A camera head rolls by driving a small pinion round a gear that stands still, until a knock makes the gear slip. The pinion has 17 teeth of module 0.5 at 20°, is 5 mm wide and runs 28.75 mm from the gear's axis. The gear sits on a 32 mm barrel. Two dry friction rings, 42 mm outside, 32.2 mm inside and 1 mm thick, grip it with 70 N at a friction of 0.4. The rear ring's front face is level with the pinion's rear end. In front of the other ring lies a pressure plate, 42 mm across and 1.5 mm thick.

The joint slips at 1.1 N m. It turns at 26°/s inside a dry, sealed housing; 30 gears a year.

The centre distance fixes the tooth count: 2 x 28.75 / 0.5 − 17 = 98. I hob the teeth on a turned brass blank. Brass is easily strong enough: 1.1 N m at 24.5 mm is 45 N, about 40 MPa at the root of a 5 mm tooth.

Only a 2 mm web lies between the friction rings. The teeth keep their full 5 mm, and the front is recessed 43 mm across, so that the front ring and the pressure plate sit inside the gear's own width. About 2.4 mm of rim remains between recess and tooth roots.

The 32.04 mm bore turns freely on the barrel, so the grip comes from the rings alone: 2 x 0.4 x 70 N x 18.6 mm is about 1.04 N m, close enough to set to 1.1. The blank is hobbed on that bore, which keeps the teeth true to the axis they slip about.

CAD program (build123d, mm):

```python
"""Roll gear. Two dry linings grip its web with 70 N. It slips at 1.1 N m, which is 0.19 N m at the motor's gearbox."""

import math
from build123d import *

SLIP = 0.04
ROLL_M, ROLL_TEETH, ROLL_FACE, ROLL_WEB = 0.5, (17, 98), 5, 2
ROLL_BARREL = (32, 1)
ROLL_LINING = (42, 1)
Z = Vector(0, 0, 1)


def outline(points, plane=Plane.XY):
    """A polygon; a third number rounds that corner, or chamfers it if it is negative."""
    with BuildSketch(plane) as drawn:
        with BuildLine():
            Polyline(*[p[:2] for p in points], close=True)
        make_face()
        for p in points:
            if len(p) > 2:
                corner = drawn.vertices().sort_by_distance((p[0], p[1], 0))[0]
                fillet(corner, p[2]) if p[2] > 0 else chamfer(corner, -p[2])
    return drawn.sketch


def turned(*points):
    """Half the section of a round piece, from (diameter, z) corners."""
    return outline([(p[0] / 2, *p[1:]) for p in points], Plane.XZ)


def tooth_gap(m, teeth, backlash, shift=0):
    """The gap between two 20 degree involute teeth, on the +X axis."""
    r = m * teeth / 2
    base, root, top = r * math.cos(math.radians(20)), r - (1.25 - shift) * m, r + (1.25 + shift) * m
    involute = lambda at: math.tan(a := math.acos(min(base / at, 1))) - a
    half = lambda at: (math.pi * m / 2 + backlash - 2 * shift * m * math.tan(math.radians(20))) / 2 / r + involute(at) - involute(r)
    start = max(base, root)
    flank = [(at * math.cos(half(at)), at * math.sin(half(at))) for at in (start, (2 * start + top) / 3, top)]
    foot = (root * math.cos(half(root)), root * math.sin(half(root)))
    with BuildSketch() as gap:
        with BuildLine():
            for s in (1, -1):
                ThreePointArc(*[(x, s * y) for x, y in flank])
                if start > root:
                    Line((foot[0], s * foot[1]), (flank[0][0], s * flank[0][1]))
            for x, y in (foot, flank[2]):
                Line((x, y), (x, -y))
        make_face()
    return gap.sketch.face()


def cut_teeth(m, teeth, z0, z1, backlash, helix=0, gaps=None):
    """Spur or right-handed helical teeth; a tooth lies on +X at z = 0."""
    m /= math.cos(helix)
    gap, twist = tooth_gap(m, teeth, backlash), math.degrees(math.tan(helix) / (m * teeth / 2))
    cutter = Solid.make_loft([(Pos(0, 0, z) * Rot(0, 0, twist * z) * gap).outer_wire() for z in (z0, z1)], ruled=True) if helix else Solid.extrude(Pos(0, 0, z0) * gap, Z * (z1 - z0))
    add([cutter.rotate(Axis.Z, 360 / teeth * k) for k in gaps or [k + 0.5 for k in range(teeth)]], mode=Mode.SUBTRACT)


def roll_gear_blank():
    tip, bore, recess = ROLL_M * (ROLL_TEETH[1] + 2), ROLL_BARREL[0] + SLIP, ROLL_LINING[0] + 1
    return turned((bore, 0), (tip, 0), (tip, ROLL_FACE), (recess, ROLL_FACE, -0.3), (recess, ROLL_WEB), (bore, ROLL_WEB))


with BuildPart() as gear:
    revolve(roll_gear_blank(), Axis.Z)
    cut_teeth(ROLL_M, ROLL_TEETH[1], -1, ROLL_FACE + 1, 0.05)

result = gear.part
```
